A plunger switch lets the autoclave heat only while the lid's locking lever is home. Design its holder, which stands on a ledge of the stainless deck in front of the chamber's mouth.

Use the switch's axis as datum. It is horizontal and runs crosswise, 23.5 mm above the ledge. The face that holds the switch must be 10.5 mm from the edge of the locked lever. Behind that face the body is 14 mm wide, 24 mm high and 20.5 mm long. Its nose has an M10 thread, with a nut 13 mm across flats on the lever's side.

The deck's step stands 10.1 mm behind the axis, with a 1.5 mm inside bend radius at its foot. The lever has its own stops, so the plunger's 1 N is the only working load. Steam, water and ethanol reach this spot. We make 400 autoclaves a year.

The switch needs an upright plate with one hole, and the plate needs a foot. An L of 1.5 mm sheet with a single bend is enough. Under the plunger's 1 N it gives only 1 × 23.5³ / (3 × 193,000 × 5.3) = 0.004 mm at the axis, so the switching point stays put.

The plate isn't symmetrical about its 10.3 mm hole. Toward the step it ends 8 mm from the axis, which keeps the foot 0.6 mm off the deck's bend and still backs the whole nut. Toward the front, where there is room, it runs to 11 mm.

The foot is 20 mm long and points away from the lever, under the switch body. There are 10 mm of air between them, so the body doesn't sit in spilt water.

304 matches the deck: it can be welded straight on and needs no coating where steam and ethanol land. It is laser cut, bent and tumbled.

CAD program (CadQuery, mm):

```python
"""Switch bracket."""

import cadquery as cq

DECK_T = 1.5
LEDGE_Z = 834
LOCK_Z = 863
LEVER_EDGE_Z = LOCK_Z - 4

foot = LEDGE_Z + DECK_T - LEVER_EDGE_Z

# A strip of sheet from y = -11 to y = 8, bent up at the foot
part = (
    cq.Workplane("XZ", origin=(0, -11, 0))
    .polyline([
        (-20, foot),
        (0, foot),
        (0, 11),
        (-DECK_T, 11),
        (-DECK_T, foot + DECK_T),
        (-20, foot + DECK_T),
    ])
    .close()
    .extrude(-19)
)
part = (
    part.edges("|Y")
    .edges(cq.selectors.NearestToPointSelector((-DECK_T, -1.5, foot + DECK_T)))
    .fillet(DECK_T)
)
part = part.edges(">X and <Z").fillet(2 * DECK_T)

# Hole for the switch
part = part.faces(">X").workplane(origin=(0, 0, 0)).hole(10.3, 6)

result = part
```
